A squeegee's rubber blades should bend only so far. Behind each end a small castor takes the weight, and this arm carries it. Datum: the rear of two M6 bolts in the squeegee's body, at the body's top face, which is 40 mm above the floor when the blades just touch.

- The second bolt is 16 mm ahead.
- Castor: 78 mm behind; M6 stem, 28 mm head, 38 mm wheel that trails by 12 mm and turns full circle. The wheel's bottom is 63 mm below the mounting face, its top 25 mm below.
- The wheel must land when the squeegee sinks 3 mm.
- Under the arm the rear blade stands 3 mm above the body.
- Kerb knocks: 200 N upward at the castor.
- Always wet.
- 800 a year.

The landing height fixes the arm's level. The wheel should hang 3 mm off the floor, so the castor's face is 63 + 3 = 66 mm up, or 26 mm above the body. The arm stands on spacers of that length.

A flat strip would be limp there, so I bend 2 mm DC01 into an inverted channel, 46 mm wide and 122 long. Its inside width of 42 mm takes the castor's 28 mm head.

The sides reach down to 4 mm above the body near the bolts, which clears the blade by 1 mm. Towards the castor they rise to 13 mm, so the wheel can swing under them with 12 mm to spare. The channel is weakest where the shallow part begins: the stem is 38 mm away and the wheel trails 12 mm behind it, so 200 N at 50 mm gives 10 N m and about 43 MPa. The three M6 holes are laser-cut with the outline, and powder coat covers the edges.

The part in FreeCAD (millimetres):

```python
"""Outrigger. A channel that stands on two spacers and reaches back over a support castor.
x runs rearward from a point 6 mm ahead of the rear bolt, and z up from the top face of the squeegee's body."""

import math

import FreeCAD as App
import Part
from FreeCAD import Vector

CLEARANCE = {3: 3.4, 4: 4.5, 5: 5.5, 6: 6.6, 8: 9}
OUTRIGGER_SIZE, OUTRIGGER_T, OUTRIGGER_REACH = (122, 46, 28), 2, 84
OUTRIGGER_BOLTS = (-10, 6)


def outline(corners):
    """A face from corners (u, v) or (u, v, radius)."""
    points = [Vector(c[0], c[1], 0) for c in corners]
    bends = []
    for i, p in enumerate(points):
        radius = corners[i][2] if len(corners[i]) > 2 else 0
        if not radius:
            bends.append([p])
            continue
        a = (points[i - 1] - p).normalize()
        b = (points[(i + 1) % len(points)] - p).normalize()
        half = a.getAngle(b) / 2
        reach = radius / math.tan(half)
        middle = p + (a + b).normalize() * (radius / math.sin(half) - radius)
        bends.append([p + a * reach, middle, p + b * reach])
    edges = []
    for bend, following in zip(bends, bends[1:] + bends[:1]):
        if len(bend) == 3:
            edges.append(Part.Arc(*bend).toShape())
        edges.append(Part.LineSegment(bend[-1], following[0]).toShape())
    return Part.Face(Part.Wire(edges))


def across(face, half=300, y=0):
    """A side view (x, z) drawn out to both sides of y."""
    face.Placement = App.Placement(Vector(0, y + half, 0), App.Rotation(Vector(1, 0, 0), 90))
    return face.extrude(Vector(0, -2 * half, 0))


def along(face, x0, x1):
    """A view from behind (y, z) drawn out from x0 to x1."""
    face.Placement = App.Placement(Vector(x0, 0, 0), App.Rotation(Vector(1, 1, 1), 120))
    return face.extrude(Vector(x1 - x0, 0, 0))


length, width, height = OUTRIGGER_SIZE
t = OUTRIGGER_T
outer, inner = width / 2, width / 2 - t
channel = along(outline([
    (outer, 0), (outer, height, 2 * t), (-outer, height, 2 * t), (-outer, 0),
    (-inner, 0), (-inner, height - t, t), (inner, height - t, t), (inner, 0),
]), -20, length - 20)
side = across(outline([(-20, 40), (-20, 4, 3), (30, 4, 6), (46, 13, 6), (length - 20, 13, 4), (length - 20, 40)]))
part = channel.common(side)
holes = [Part.makeCylinder(CLEARANCE[6] / 2, t, Vector(x, 0, height - t)) for x in (*OUTRIGGER_BOLTS, OUTRIGGER_REACH)]

result = part.cut(holes).removeSplitter()
Part.show(result)
```
